- Needed: 20 a year, two for each prosthetic finger.
- Job: keep a plain steel hinge pin from sliding out of its housing, and cover its end, which lies between the wearer's fingers.
- The pin is an ISO 2338 one, 4 mm thick and 20 mm long (the standard allows 0.5 mm either way), with 0.4 mm bevels. It sits centrally in a housing 15 mm wide, so 2.5 mm stands out on each side.
- The housing's bore is 4.05 mm, opening to 4.65 mm at the face. The pin must stay free to turn in it.
- Room: up to 4 mm out from the housing's face, and 8 mm across.
- Load: only light end pushes. The hinge forces stay in the pin.
- Sweat and hand washing. The second cap is fitted with the pin already in place.

Nothing but light end pushes reaches this piece, so a small solid PETG print is enough, glued to the pin. The bore is 4.2 mm, which leaves 0.1 mm all round for glue.

Its depth sets the running gap. A pin of exactly 20 mm stands out 2.5 mm and bottoms at 2.4 mm, so each cap stops 0.1 mm short of the housing. The two gaps make only 0.2 mm together, and a pin may be 0.5 mm short: the caps would then meet the housing before they bottom, and clamp it. So pick pins that measure 20.0 mm or more, and try both caps dry: pushed home, they must leave the pin free to turn and to slide a little endways.

Then gluing is simple: put a small drop, about 3 mm³, at the bottom of the bore and push until it stops. The room round the pin holds some 4 mm³; more glue would run out towards the housing and could fix the pin in it.

At 7 mm across, it covers the 4.65 mm mouth of the housing's bore and has a 1.4 mm wall. At 3.3 mm long it keeps 0.9 mm of plastic over the pin's end.

It prints on its closed end with the bore upright, so nothing needs support. The edge on the bed is a 0.4 mm bevel, because a rounding there would start as a flat overhang. The edge towards the housing, printed last, is rounded to 0.6 mm. A 0.3 mm bevel leads the pin in.

The part in CadQuery (millimetres):

```python
"""Pin cap. One on each end of the knuckle's pin, which bottoms in it.

Z=0 is the open end, which faces the housing; turn the cap over to print it.
"""

import cadquery as cq

SIDE_GAP = 0.3
PUSH_GAP = 0.1
LEAD_IN = 0.4
PIN_CAP_D, PIN_CAP, PIN_EDGE = 7, 3.3, 0.6
PIN_LENGTH = 20
PIN_CAP_BORE_D = 4.2
BASE_WIDTH = 15
PIN_CAP_Y = BASE_WIDTH / 2 + PUSH_GAP

cap = (
    cq.Workplane("XY")
    .circle(PIN_CAP_D / 2)
    .extrude(PIN_CAP)
    .faces(">Z")
    .edges()
    .chamfer(LEAD_IN)
    .faces("<Z")
    .edges()
    .fillet(PIN_EDGE)
    .faces("<Z")
    .workplane()
    .hole(PIN_CAP_BORE_D, PIN_LENGTH / 2 - PIN_CAP_Y)
    .faces("<Z")
    .edges(cq.selectors.RadiusNthSelector(0))
    .chamfer(SIDE_GAP)
)

result = cap
```
